The servo that sets a helicopter's tail rotor pitch needs a mount on the gearbox cap, beside the output shaft. From the shaft's axis, with x aft and y up, the flat cap face has three M4 threads on a 40 mm circle, the first at x = 20, round a 24 mm shaft seal; a 5 mm pin stands out at y = -32.5, and the servo's 22 mm thick case covers x = -83 to -39 and y = -20 to 24, with M3 through screws at (-78, 18), (-78, -14), (-44, -14) and (-44, 10). A sliding ring of 40 mm diameter comes to 4.5 mm from the cap face, and its 23.5 mm sleeve to 4 mm; the servo's lever pushes the ring at x = 0 and y = 30, parallel to the shaft, with up to 140 N, in rain, and 30 are built a year.

The moving ring leaves 4.5 mm over the cap, so the mount is a flat plate 3 mm thick, which keeps 1.5 mm clear. The ring passes over the three cap screws, so they are countersunk.

Is 3 mm strong enough? The 140 N act 44 mm from the nearer servo screws, whose holes leave 40 mm of the plate's width: 6.2 Nm / 60 mm³ = 103 MPa. They also act 28 mm above the plate's middle line and twist it: 3.9 Nm / (40 mm × 9 mm² / 3) = 33 MPa of shear. Together that is √(103² + 3 × 33²) = 118 MPa, less than half of what 6061-T6 bears.

The outline is laser-cut and follows the servo, then narrows to a tongue round the pin, which passes through a 5.3 mm hole. A 26 mm hole leaves the seal within reach. The four M3 threads are cut in the plate itself, so the servo's screws need no loose nuts behind it. Black anodising protects it.

CAD program (OpenSCAD, mm):

```openscad
// Tail servo plate. x and y are the brief's; z runs out along the shaft, and the cap face lies at z = 49.

$fn = 96;
eps = 0.01;

CLEAR_M4 = 4.5;  // ISO 273 clearance hole
PLATE_PCD = 40;
PLATE_SPAN = [49, 52];
GUIDE_PIN_R = 32.5;
TAIL_SERVO_AT = [-50, 24];
SMALL_SERVO_SCREWS = [[-28, -6], [-28, -38], [6, -38], [6, -14]];
SINK_R = 4.5;

// The points of one corner at b, rounded to radius r, on the way from a to c.
function corner(a, b, c, r) =
    let (
        u = (b - a) / norm(b - a),
        v = (c - b) / norm(c - b),
        heading = atan2(u.y, u.x),
        turn = atan2(u.x * v.y - u.y * v.x, u * v),
        side = sign(turn),
        start = b - u * r * tan(abs(turn) / 2),
        centre = start + side * r * [-sin(heading), cos(heading)],
        steps = ceil($fn * abs(turn) / 360)
    )
    [for (i = [0 : steps])
        let (t = heading + turn * i / steps)
        centre + side * r * [sin(t), -cos(t)]];

// A flat face through corners [x, y, radius], counterclockwise.
module outline(points) {
    n = len(points);
    xy = [for (p = points) [p.x, p.y]];
    polygon([for (k = [0 : n - 1])
        each corner(xy[(k + n - 1) % n], xy[k], xy[(k + 1) % n], points[k][2])]);
}

// A hole through the plate.
module drill(at, d) {
    translate([at.x, at.y, PLATE_SPAN[0] - eps])
        cylinder(d = d, h = PLATE_SPAN[1] - PLATE_SPAN[0] + 2 * eps);
}

// A clearance hole with a 90 degree countersink in the plate's outer face.
module countersunk(at) {
    drill(at, CLEAR_M4);
    translate([at.x, at.y, PLATE_SPAN[1] - SINK_R])
        cylinder(r1 = 0, r2 = SINK_R + eps, h = SINK_R + eps);
}

difference() {
    translate([0, 0, PLATE_SPAN[0]])
        linear_extrude(PLATE_SPAN[1] - PLATE_SPAN[0])
            outline([[-85, -21, 4], [-30, -21, 6], [-8, -40, 6], [8, -40, 6],
                     [28, -14, 14], [28, 25, 20], [-85, 25, 4]]);
    drill([0, 0], 26);
    drill([0, -GUIDE_PIN_R], 5.3);
    for (screw = SMALL_SERVO_SCREWS)
        drill(TAIL_SERVO_AT + screw, 3);
    for (a = [0, 120, 240])
        countersunk(PLATE_PCD / 2 * [cos(a), sin(a)]);
}
```
